Two of these hold a robot's upright head plate square on its floor plate; we need 1,000 a year. Datum is the corner where the back of the head plate meets the top of the floor plate. M3 holes in the head plate lie 7.5 and 21.5 mm above it, and in the floor plate 10 and 24 mm behind it, all in one upright plane. Both plates have a 7 mm grid, and the bracket should offer the same.

A battery box comes close. It starts 2.2 mm behind the head plate and 1.8 mm above the floor plate, and reaches sideways to 4.5 mm from the screws' plane. Children carry the robot by its head: 480 g hangs from the two brackets, its mass centre 16 mm behind the head plate. Allow three times that for jerks. Finish it in yellow. No press tools can be bought.

The battery box decides the sheet. Its underside is 1.8 mm above the floor plate and overlaps the foot, so I use 1.5 mm DC01 steel, which with powder coat on both faces is about 1.6 mm. An inner bend radius of 1 mm keeps the corner clear of the box's edge too.

The load is small. With jerks, 3 × 4.7 × 16 = 226 N mm is shared by two brackets. Across a row of three holes the 22 mm strip keeps 11.8 mm, so the stress is 113 / (11.8 × 1.5² / 6) = 26 MPa.

One leg is 25.5 mm high and the other 28 mm long, each ending 4 mm past its last hole. Both have nine holes on the 7 mm grid. The nearest is more than 3 mm from the bend, so all are laser-cut flat and no drilling follows. They are 3.4 mm wide, which leaves room for M3 after coating.

CAD program (FreeCAD, mm):

```python
"""Angle bracket."""

import math
import FreeCAD as App
import Part
from FreeCAD import Vector

PITCH = 7
PANEL_H = 120
PANEL_ROWS = 16
PANEL_MARGIN = (PANEL_H - (PANEL_ROWS - 1) * PITCH) / 2
SHEET_T, BEND_R, BRACKET_HOLE_D, BRACKET_CORNER_R = 1.5, 1, 3.4, 2
BRACKET_W = 3 * PITCH + 1
ANGLE_H, ANGLE_FOOT, ANGLE_FOOT_FIRST = 25.5, 28, 10  # angle bracket behind the head plate


def panel_y(row):
    """Distance of a row of holes from the panel's long edge."""
    return PANEL_MARGIN + row * PITCH


ANGLE_LINE = [(SHEET_T / 2, ANGLE_H), (SHEET_T / 2, SHEET_T / 2), (ANGLE_FOOT, SHEET_T / 2)]


def folded(line, thickness=SHEET_T):
    """A strip bent along a middle line, with its four free corners rounded."""
    (_, top), (bend_x, bend_z), (foot, _) = line
    x0, z0 = bend_x - thickness / 2, bend_z - thickness / 2
    x1, z1 = x0 + thickness, z0 + thickness
    outer_r = BEND_R + thickness
    cx, cz = x0 + outer_r, z0 + outer_r

    def point(x, z):
        return Vector(x, -BRACKET_W / 2, z)

    def bend(start, radius, end):
        d = radius * math.sqrt(0.5)
        return Part.Arc(start, point(cx - d, cz - d), end).toShape()

    outer = [point(x0, top), point(x0, cz), point(cx, z0), point(foot, z0)]
    inner = [point(foot, z1), point(cx, z1), point(x1, cz), point(x1, top)]
    profile = Part.Wire([
        Part.makeLine(outer[0], outer[1]),
        bend(outer[1], outer_r, outer[2]),
        Part.makeLine(outer[2], outer[3]),
        Part.makeLine(outer[3], inner[0]),
        Part.makeLine(inner[0], inner[1]),
        bend(inner[1], BEND_R, inner[2]),
        Part.makeLine(inner[2], inner[3]),
        Part.makeLine(inner[3], outer[0]),
    ])
    strip = Part.Face(profile).extrude(Vector(0, BRACKET_W, 0))
    corners = [edge for edge in strip.Edges if any(math.dist((edge.CenterOfMass.x, edge.CenterOfMass.z), end) < 0.01 for end in (line[0], line[-1]))]
    return strip.makeFillet(BRACKET_CORNER_R, corners)


holes = []
for i in (-1, 0, 1):
    for j in (-1, 0, 1):
        holes.append(Part.makeCylinder(BRACKET_HOLE_D / 2, SHEET_T + 2, Vector(-1, i * PITCH, panel_y(1) + j * PITCH), Vector(1, 0, 0)))
        holes.append(Part.makeCylinder(BRACKET_HOLE_D / 2, SHEET_T + 2, Vector(ANGLE_FOOT_FIRST + PITCH + j * PITCH, i * PITCH, -1)))

angle = folded(ANGLE_LINE).cut(holes)

result = angle
Part.show(result)
```
